Two M6 screws clamp a wiper motor to its tube frame. Each passes square through the tube into the motor's housing. This part sits between the screw's head and the tube.

- Tube: steel, 18 mm outside, 1.5 mm wall, drilled 6.6 mm. It must stay round under the head.
- Screw head: hexagon, 10 mm across flats, 4 mm high. It needs a flat seat.
- On the far side of the tube, the housing cradles it over a length of about 18 mm.
- Behind the head, a rivet on the crank sweeps past 17 mm from the tube's axis. Leave the head at least 1.5 mm clear of it.
- With a blade blocked, each screw sees about 750 N on top of its clamping force.
- Spray and salt.
- 400,000 a year.

On its own, the hexagon head would touch the round tube only along its crown, beside the hole, and dent the 1.5 mm wall. The plate turns that contact into a cradle.

It is a small block, 18 mm along the tube and 17 mm across, with a trough of 9 mm radius that holds the tube over 120° of its back. Together with the housing's cradle it keeps the tube from spreading sideways.

The crank limits the height. With 2 mm of metal under the tube, the flat back lies 11 mm from the axis and the head ends at 15 mm, which leaves 2 mm to the crank's rivet.

At this number die casting in aluminium A380 gives trough, flat and hole in one shot, with no machining. The mould parts at the flat back. The sides have 1.5° of draft, and the hole starts at 6.6 mm and opens by 3° toward the tube. Tumbling removes the flash.

The model, in FreeCAD:

```python
"""Backing plate. Cradles the back of the tube, under a clamp screw's head, so that plate and saddle keep it round."""

import math

import FreeCAD as App
import Part
from FreeCAD import Vector

CORE_DRAFT = 1.5
TUBE_D = 18
SADDLE_W = 18
CLAMP_HOLE = 6.6
BACKING_T, BACKING_W, BACKING_H = 2, 17, 6.5  # over the tube, across it, and in all
CORNER_R = 1

back = -TUBE_D / 2 - BACKING_T
top = back + BACKING_H
inset = BACKING_H * math.tan(math.radians(CORE_DRAFT))
x, y = SADDLE_W / 2, BACKING_W / 2
cx, cy = x - CORNER_R, y - CORNER_R  # corner centres

# two drafted slabs that cross, with a quarter cone in each corner
along = Part.Face(Part.makePolygon([
    Vector(-cx, -y, back),
    Vector(-cx, y, back),
    Vector(-cx, y - inset, top),
    Vector(-cx, -y + inset, top),
    Vector(-cx, -y, back),
])).extrude(Vector(2 * cx, 0, 0))
across = Part.Face(Part.makePolygon([
    Vector(-x, -cy, back),
    Vector(x, -cy, back),
    Vector(x - inset, -cy, top),
    Vector(-x + inset, -cy, top),
    Vector(-x, -cy, back),
])).extrude(Vector(0, 2 * cy, 0))

corners = []
for px, py, angle in [(cx, cy, 0), (-cx, cy, 90), (-cx, -cy, 180), (cx, -cy, 270)]:
    corner = Part.makeCone(CORNER_R, CORNER_R - inset, BACKING_H, Vector(0, 0, 0), Vector(0, 0, 1), 90)
    corner.Placement = App.Placement(Vector(px, py, back), App.Rotation(Vector(0, 0, 1), angle))
    corners.append(corner)

tube = Part.makeCylinder(TUBE_D / 2, 2 * SADDLE_W, Vector(-SADDLE_W, 0, 0), Vector(1, 0, 0))
clamp_hole = Part.makeCone(
    CLAMP_HOLE / 2,
    CLAMP_HOLE / 2 - back * math.tan(math.radians(3)),
    -back,
    Vector(0, 0, back),
)

plate = along.multiFuse([across] + corners).removeSplitter()
plate = plate.cut(tube).cut(clamp_hole).removeSplitter()

result = plate
Part.show(result)
```
